This cover closes the palm side of a small prosthetic hand, 72 mm broad, and passes hand pressure of 200 N, on some 400 mm², to the aluminium frame (chassis) behind it. With x toward the thumb, y toward the palm and z from the coupling's end, the frame's palm face lies at y = 10.5, and the back cover's edge at y = 4. The frame steps back to y = 7 along the little finger's side, and to y = 5.1 under the thumb, and the lower screws pass there. It has windows at x = -22.5 to -5, z = 56 to 74; at x = -24.5 to -9.5, z = 83 to 88; and at x = -5 to 11, z = 80 to 95. M2 screws pass at (x, z) = (-16.8, 92), (17.8, 92.5) and (±21.3, 50.5). The thumb's root, of 7.6 mm radius, turns about x = 7.6, y = 14 from z = 51.7 to 74.8; a part on it, the cover of its electric lead, sweeps out to 10.6 mm from z = 57.4 to 71.4. Two lugs of the frame, of 4.5 mm radius, hold this root at z = 44.5 to 51.5 and 75 to 80, and the lead leaves the upper one's top for the circuit board behind the frame. Four M3 finger screws with 6.7 mm heads, at x = -23.5, -7.5, 9.6 and 25.9 and z = 100 to 106, must stay reachable; all but the third lean sideways, by 4 to 10°. A bonded soft pad will cover the free palm. Sweat and splashes reach it; 200 are needed a year.

The cover is a curved shell with a deep well for the thumb and many ribs. At 200 a year a mould with that many deep ribs, and slides for three leaning screw holes, isn't worth making, so it is printed in PA12 powder.

The wall is 1.5 mm, 1.3 mm at the top and in the floor of the thumb's hollow, and 1.2 mm under the pad, which lies in a 0.3 mm recess. Alone, that would sag under a hand's pressure. Seven cross ribs, 1.4 mm thick and 6 to 7 mm apart, therefore stand on the frame, or bridge its windows and its step along the little finger's side. The free span is then 5.6 mm, and 0.5 MPa bends the skin to 0.5 × 5.6² / 12 / (1.2² / 6) = 5.4 MPa.

The ribs work harder over the windows. Those at z = 62 and 69 cross one that is 18 mm high, where a lengthwise rib at x = -12.5 helps to carry them. It is 1.4 mm thick and, with the skin, 7.5 mm deep; if it took all 200 N alone, it would bend to 200 × 18 / 8 / (1.4 × 7.5² / 6) = 34 MPa. Toward the little finger the frame lies 3.5 mm below these two cross ribs, so without the lengthwise one they would span 23 mm, from the frame at x = -5 to the cover's side wall, which comes to rest on the back cover's edge. They are 6.7 mm deep there, and would bend to 0.5 × 7 × 23² / 8 / (1.4 × 6.7² / 6) = 22 MPa. The rib at z = 89 bridges 16 mm with a depth of 4.8 mm, and bends to 0.5 × 7 × 16² / 8 / (1.4 × 4.8² / 6) = 21 MPa. Printed PA12 bears some 45 MPa, so all hold.

Ribs also wall off the thumb's well, which reaches 10.8 mm from its axis, and ring the finger screws. Holes of 7 mm lead to those screws, so a finger comes off with this cover in place. The edge stops 0.1 mm short of the back cover's.

The part in FreeCAD (millimetres):

```python
"""Palm cover."""

import math
import FreeCAD as App
import Part
from FreeCAD import Vector

Y = Vector(0, 1, 0)
Z = Vector(0, 0, 1)
SIDES = (-1, 1)
CLEARANCE = {1.6: 1.8, 2: 2.2, 2.5: 2.7, 3: 3.2}
SUNK_HEAD = 2.24
FINGERS = {
    "little": ((-25.9, 5.2, 117), -5.5, -10, "short"),
    "ring": ((-8.2, 3.2, 119.6), -1, -4, "medium"),
    "middle": ((9.9, 3, 122.8), 1, 0, "long"),
    "index": ((28.4, 4.5, 119.8), 6.5, 6, "medium"),
}
CASE_W = 9.6
TANG_Y, TANG_SCREW_Z = 1.5, -16.8
SWIVEL = (7.6, 14)
THUMB_Z = 64.4
BARREL_R = 7.6
BARREL_Z = (51.7, 74.8)
LID_R = 7
PALM_ROWS = [(44.5, -26.1, 26.1, -19, 20.3, (2.6, 2.6), 2.5), (55, -27.9, 28.6, -20, 19.6, (3, 3.2), 2.5), (66, -29.9, 31, -20, 18.5, (3.4, 3.6), 2.5),
             (80, -32, 33.8, -19.4, 16.7, (3.8, 3.9), 2.5), (94, -33.6, 35.6, -16.9, 15.2, (4.6, 4.2), 2.5), (105, -34.6, 36.7, -14.5, 14.8, (5, 4.4), 2.5),
             (116, -34.8, 36.9, -14.2, 14.6, (5, 4.4), 2.5)]
RIDGES, RIDGE_FULL = {"little": (6, 0.5, 76), "ring": (8, 0.9, 62), "middle": (5.5, 0.9, 58), "index": (7, 0.8, 66)}, 92
COVER_WALL, COVER_SPLIT, SEAM = 1.5, 4, 0.1
ROOF_BACK, ROOF_PALM, ROOF_T = 13, 10.5, 1.3  # under each knuckle pivot
BACK_RAMPS, PALM_RAMPS = ((-21.3, -17.1), (-2.7, 1.5), (17.1, 21.8)), ((-16.5, -13), (0.5, 4), (16, 19.5))
ROOF_WEB, WEB_RAMPS, ROOF_SHOULDERS, WEB_SHOULDERS = 9, ((-19.3, -15.3), (-1.3, 2.2), (17.8, 21.8)), (-32, 32), (-25, 26)
COVER_SCREWS = ((-16.8, 92), (17.8, 92.5), (-21.3, 50.5), (21.3, 50.5))
BOSS_D = 5.4
SCOOP = [(11.1, 38), (11.1, 74.5), (27, 91), (50, 91), (50, 38)]  # room for the thumb's root
SCOOP_Y, LUG_BOSS_R, LUG_ROOM_TOP, WELL_W = 6.6, 6.5, 84.6, 10.8  # the well reaches this far from the swivel, for the lead's cover
PALM_PAD = [(-22, 58), (-5, 58), (-5, 88), (20, 88), (25.5, 97), (-26.5, 96)]
PAD_SUNK = 0.3
PALM_RIB_T, PALM_RIB_X, PALM_RIB_Z, SCREW_WELL_D = 1.4, -12.5, (55, 62, 69, 76, 82, 89, 96), 10.6  # ribs under the pad stand on the chassis, or bridge its windows and its step
PLATE_Y = (1.3, 10.5)
THIN_Y = 5.1
FOOT_Z = (44.5, 51.5)
LUG_R = 4.5
UPPER_LUG_Z = (75, 80)
FOOT_SHOULDER_X = 14.5


def outline(y, points, radius):
    """A polygon on the plane at y, its corners rounded."""
    corners = [Vector(x, y, z) for x, z in points]
    arcs = []
    for before, at, after in zip(corners[-1:] + corners[:-1], corners, corners[1:] + corners[:1]):
        a, b = before - at, after - at
        a.normalize()
        b.normalize()
        half = a.getAngle(b) / 2
        inward = a + b
        inward.normalize()
        reach = radius / math.tan(half)
        arcs.append((at + a * reach, at + inward * (radius / math.sin(half) - radius), at + b * reach))
    edges = []
    for arc, after in zip(arcs, arcs[1:] + arcs[:1]):
        edges += [Part.Arc(*arc).toShape(), Part.LineSegment(arc[2], after[0]).toShape()]
    return Part.Face(Part.Wire(edges))


def block(x, y, z):
    (x0, x1), (y0, y1), (z0, z1) = sorted(x), sorted(y), sorted(z)
    return Part.makeBox(x1 - x0, y1 - y0, z1 - z0, Vector(x0, y0, z0))


def both(width):
    return -width / 2, width / 2


def rod(at, way, d, length):
    return Part.makeCylinder(d / 2, length, at, way)


def spline(points, start, end):
    """The cubic spline through points at even parameters, with the given derivatives at its ends."""
    n = len(points) - 1
    first, last = points[0] + start * (1 / 3), points[-1] - end * (1 / 3)
    diagonal = [7.0] + [8.0] * (n - 3) + [7.0]
    right = [p * 12 for p in points[1:-1]]
    right[0] = right[0] - first * 3
    right[-1] = right[-1] - last * 3
    for i in range(1, n - 1):
        f = 2 / diagonal[i - 1]
        diagonal[i] -= 2 * f
        right[i] = right[i] - right[i - 1] * f
    poles = [right[-1] * (1 / diagonal[-1])]
    for i in range(n - 3, -1, -1):
        poles.append((right[i] - poles[-1] * 2) * (1 / diagonal[i]))
    curve = Part.BSplineCurve()
    curve.buildFromPolesMultsKnots([points[0], first, *poles[::-1], last, points[-1]], [4] + [1] * (n - 1) + [4], [float(k) for k in range(n + 1)], False, 3)
    return curve.toShape()


def section(z, x0, x1, y0, y1, n, mid, relief=None):
    """A superellipse at height z: x0 to x1 wide at mid, y0 to y1 deep, of fullness n above and below mid. relief(z, x) stands out from its lower half."""
    x, half, edges = (x0 + x1) / 2, (x1 - x0) / 2, []
    for high, power in zip((y1 - mid, y0 - mid), n):
        turns = [k * math.pi / 400 for k in range(401)]
        rise = [abs(math.sin(t)) ** (2 / power) if 0 < k < 400 else 0 for k, t in enumerate(turns)]
        fine = [Vector(x + half * math.copysign(abs(math.cos(t)) ** (2 / power), math.cos(t)), mid + high * r, z) for t, r in zip(turns, rise)]
        steps = 36 if relief and high < 0 else 12
        if steps > 12:
            fine = [p - Y * (relief(z, p.x) * r) for p, r in zip(fine, rise)]
        run = [0]
        for a, b in zip(fine, fine[1:]):
            run.append(run[-1] + (b - a).Length)
        points = [fine[0]]
        for k in range(1, steps):
            s = run[-1] * k / steps
            i = max(j for j, r in enumerate(run) if r <= s)
            points.append(fine[i] + (fine[i + 1] - fine[i]) * ((s - run[i]) / (run[i + 1] - run[i])))
        points.append(fine[-1])
        way = Y * math.copysign(run[-1] / steps, high)
        edges.append(spline(points, way, way * -1))
    return Part.Wire(edges)


def even(rows, count):
    """Rows at even steps, on curves that pass through the given ones and never overshoot them."""
    flat = [(*r[:5], *r[5], r[6]) for r in rows]
    steps = [math.hypot(b[0] - a[0], max(abs(v - u) for u, v in zip(a[1:5], b[1:5]))) for a, b in zip(flat, flat[1:])]
    rates = [[(v - u) / h for u, v in zip(a, b)] for a, b, h in zip(flat, flat[1:], steps)]
    slopes = [rates[0], *([2 * p * q / (p + q) if p * q > 0 else 0 for p, q in zip(a, b)] for a, b in zip(rates, rates[1:])), rates[-1]]
    out = []
    for i in range(count):
        s, k = i * sum(steps) / (count - 1), 0
        while k < len(steps) - 1 and s > steps[k]:
            s, k = s - steps[k], k + 1
        t, h = s / steps[k], steps[k]
        r = [(1 + 2 * t) * (1 - t) ** 2 * a + t * (1 - t) ** 2 * h * p + t * t * (3 - 2 * t) * b + t * t * (t - 1) * h * q for a, b, p, q in zip(flat[k], flat[k + 1], slopes[k], slopes[k + 1])]
        out.append((*r[:5], (r[5], r[6]), r[7]))
    return out


def body(rows, wall=0, past=(1, 1), count=20, relief=None):
    """A smooth solid along z through the rows. With wall: the room inside it, which runs past each open end."""
    if wall:
        near = [(rows[max(k - 1, 0)], rows[min(k + 1, len(rows) - 1)]) for k in range(len(rows))]
        rows = [(r[0], *(r[i] + wall * math.hypot(1, (b[i] - a[i]) / (b[0] - a[0])) * (1 if i % 2 else -1) for i in range(1, 5)), *r[5:]) for r, (a, b) in zip(rows, near)]
        rows[0] = (rows[0][0] - past[0], *rows[0][1:])
        rows[-1] = (rows[-1][0] + past[1], *rows[-1][1:])
    return Part.makeLoft([section(*r, relief) for r in even(rows, count)], True, False, False, 8)


def knuckle(finger):
    at, lean, turn, _ = FINGERS[finger]
    return App.Placement(Vector(*at), App.Rotation(Y, lean) * App.Rotation(Z, turn))


def lug(r, z, back=0):
    """Round about the thumb's swivel, straight toward the back of the hand."""
    x, y = SWIVEL
    a, b, c, d = Vector(x - r, y, z[0]), Vector(x - r, back, z[0]), Vector(x + r, back, z[0]), Vector(x + r, y, z[0])
    sides = [Part.LineSegment(p, q).toShape() for p, q in ((a, b), (b, c), (c, d))]
    arc = Part.Arc(d, Vector(x, y + r, z[0]), a).toShape()
    return Part.Face(Part.Wire([*sides, arc])).extrude(Z * (z[1] - z[0]))


def knuckle_line(down, ramps, ends=(-45, 45)):
    """The stepped line that runs a given way under the four pivots."""
    levels = [at[2] - down for at, *_ in FINGERS.values()]
    return list(zip([ends[0], *(x for ramp in ramps for x in ramp), ends[1]], [z for z in levels for _ in SIDES]))


def seat_screw_y(finger):
    """Where the head of a finger's screw lies, measured from its pivot."""
    return min(PLATE_Y[1] - FINGERS[finger][0][1] - 0.6, TANG_Y + 4.5)


def ridges(z, x):
    """How far the back stands out; each ridge follows its finger's motor."""
    out = 0
    for finger, (half, high, end) in RIDGES.items():
        (x0, _, z0), lean, *_ = FINGERS[finger]
        across, along = (x - x0 - (z - z0) * math.tan(math.radians(lean))) / half, min(max((z - end) / (RIDGE_FULL - end), 0), 1)
        out += high * (math.sin(along * math.pi / 2) * math.cos(min(abs(across), 1) * math.pi / 2)) ** 2
    return out


def palm_shape(wall=0):
    return body(PALM_ROWS, wall, count=14, relief=None if wall else ridges)


def skin(out):
    """The palm's outside, shifted toward the palm side."""
    return palm_shape().translated(Y * out)


def above_roof(down=0):
    """The roof rises to a web between each two fingers, and falls away at both shoulders."""
    wires = []
    for y, under, ramps in ((-30, ROOF_BACK, BACK_RAMPS), (-11, ROOF_BACK, BACK_RAMPS), (-6, ROOF_WEB, WEB_RAMPS), (-1, ROOF_PALM, PALM_RAMPS), (30, ROOF_PALM, PALM_RAMPS)):
        line = knuckle_line(under + down, ramps, WEB_SHOULDERS if ramps is WEB_RAMPS else ROOF_SHOULDERS)
        points = [(-45, line[0][1] - 4), *line, (45, line[-1][1] - 4), (45, 130), (-45, 130)]
        wires.append(Part.makePolygon([Vector(x, y, z) for x, z in points + points[:1]]))
    return Part.makeLoft(wires, True, True)


def palm_solid(wall=0):
    """The closed palm, or the room inside it."""
    return palm_shape(wall).cut(above_roof(ROOF_T if wall else 0))


def housing_way(finger, y):
    """What a cover leaves free for a housing's tang, on its way in along y."""
    frame = knuckle(finger)
    xs = [frame.multVec(Vector(side * (CASE_W / 2 + 0.3), reach, z)).x for side in SIDES for reach in y for z in (-9, -15)]
    return min(xs), max(xs)


def scoop(wall=0):
    floor = outline(SCOOP_Y - wall, SCOOP, 5)
    if wall:
        floor = floor.makeOffset2D(wall)
    return floor.extrude(Y * 20)


def palm_pad_outline(grow=0):
    face = outline(9, PALM_PAD, 3)
    if grow:
        face = face.makeOffset2D(grow)
    pad = face.extrude(Y * 20)
    for x, z in COVER_SCREWS[:2]:
        pad = pad.cut(rod(Vector(x, 8, z), Y, 2 * (2.4 - grow), 22))
    return pad


def cover_screw_y(x, z):
    """The chassis face that the palm cover bears on at a screw, and where the head lies."""
    return (PLATE_Y[1], 12.7) if z > UPPER_LUG_Z[1] else (7, 8.7) if x < 0 else (THIN_Y, SCOOP_Y)


def palm_ribs(well):
    """They pass a grip on to the chassis, wall the thumb's well off from the board, and close the ways to the fingers' screws."""
    ribs = []
    for z in PALM_RIB_Z:
        ribs.append(block((-40, 40 if z > LUG_ROOM_TOP else SWIVEL[0]), (0, 30), (z - PALM_RIB_T / 2, z + PALM_RIB_T / 2)))
    ribs.append(block((PALM_RIB_X - PALM_RIB_T / 2, PALM_RIB_X + PALM_RIB_T / 2), (0, 30), (PALM_RIB_Z[0], PALM_RIB_Z[-1])))
    ribs.append(block((SWIVEL[0] - WELL_W - PALM_RIB_T, SWIVEL[0]), (0, 30), (well[0] - PALM_RIB_T, well[1] + PALM_RIB_T)))
    for finger in FINGERS:
        frame = knuckle(finger)
        ribs.append(rod(frame.multVec(Vector(0, 0, TANG_SCREW_Z)), frame.Rotation.multVec(Y), SCREW_WELL_D, 20))
    return ribs[0].multiFuse(ribs[1:]).removeSplitter().cut(block(both(100), (-10, PLATE_Y[1]), (0, 140)))


well, wall = (BARREL_Z[0] - 0.1, BARREL_Z[1] + 0.1), LUG_BOSS_R - LUG_R

boss_top = LUG_ROOM_TOP + 1.8
lower_boss = lug(LUG_BOSS_R, (FOOT_Z[0], well[0]), SCOOP_Y - 1)
upper_boss = lug(LUG_BOSS_R, (well[1], boss_top), SCOOP_Y - 1)
rim = [e for e in upper_boss.Edges if abs(e.CenterOfMass.z - boss_top) < 0.001 and e.CenterOfMass.y > SCOOP_Y]
upper_boss = upper_boss.makeFillet(2, rim)
shoulder = block((SWIVEL[0], FOOT_SHOULDER_X + wall), (SCOOP_Y - 1, PLATE_Y[1] + wall), (FOOT_Z[0], well[0]))
lower_boss = lower_boss.fuse(shoulder).removeSplitter()

room = palm_solid(COVER_WALL).cut(scoop(ROOF_T)).cut(palm_ribs(well))
for x, z in COVER_SCREWS:
    room = room.cut(rod(Vector(x, cover_screw_y(x, z)[0], z), Y, BOSS_D + 1, 20))

cover = palm_solid().cut(scoop())
cover = cover.fuse(lower_boss).fuse(upper_boss).removeSplitter()
cover = cover.cut(block(both(100), (-30, COVER_SPLIT + SEAM), (0, 140)))
cover = cover.cut(room)
cover = cover.cut(lug(LUG_R + 0.3, (FOOT_Z[0] - 1, UPPER_LUG_Z[1] + 0.4)))
cover = cover.cut(lug(LUG_R - 2, (UPPER_LUG_Z[1], LUG_ROOM_TOP)))  # the thumb's lead turns in this
cover = cover.cut(block((SWIVEL[0], FOOT_SHOULDER_X + 0.3), (0, PLATE_Y[1] + 0.3), (FOOT_Z[0] - 1, well[0])))
cover = cover.cut(block((SWIVEL[0] - BARREL_R - 0.4, SWIVEL[0] + BARREL_R + 0.4), (0, 30), well))
cover = cover.cut(block((SWIVEL[0] - WELL_W, SWIVEL[0]), (0, 30), (THUMB_Z - LID_R - 0.4, THUMB_Z + LID_R + 0.4)))
cover = cover.cut(palm_pad_outline(0.15).cut(skin(-PAD_SUNK)))
for x, z in COVER_SCREWS:
    head = Vector(x, cover_screw_y(x, z)[1], z)
    cover = cover.cut(rod(Vector(x, 0, z), Y, CLEARANCE[2], 20))
    cover = cover.cut(Part.makeCone(SUNK_HEAD, 0, SUNK_HEAD, head, Y * -1))  # a 90 degree countersink
    cover = cover.cut(rod(head, Y, 2 * SUNK_HEAD, 12))
for finger in FINGERS:
    frame = knuckle(finger)
    z = FINGERS[finger][0][2]
    cover = cover.cut(block(housing_way(finger, (0, TANG_Y)), (0, frame.multVec(Vector(0, TANG_Y, 0)).y + 1.2), (z - ROOF_BACK, z)))
    seat = frame.multVec(Vector(0, seat_screw_y(finger), TANG_SCREW_Z))
    cover = cover.cut(rod(seat, frame.Rotation.multVec(Y), 3 * SUNK_HEAD + 0.3, 12))  # a finger comes off with this cover in place

result = cover.removeSplitter()
Part.show(result)
```
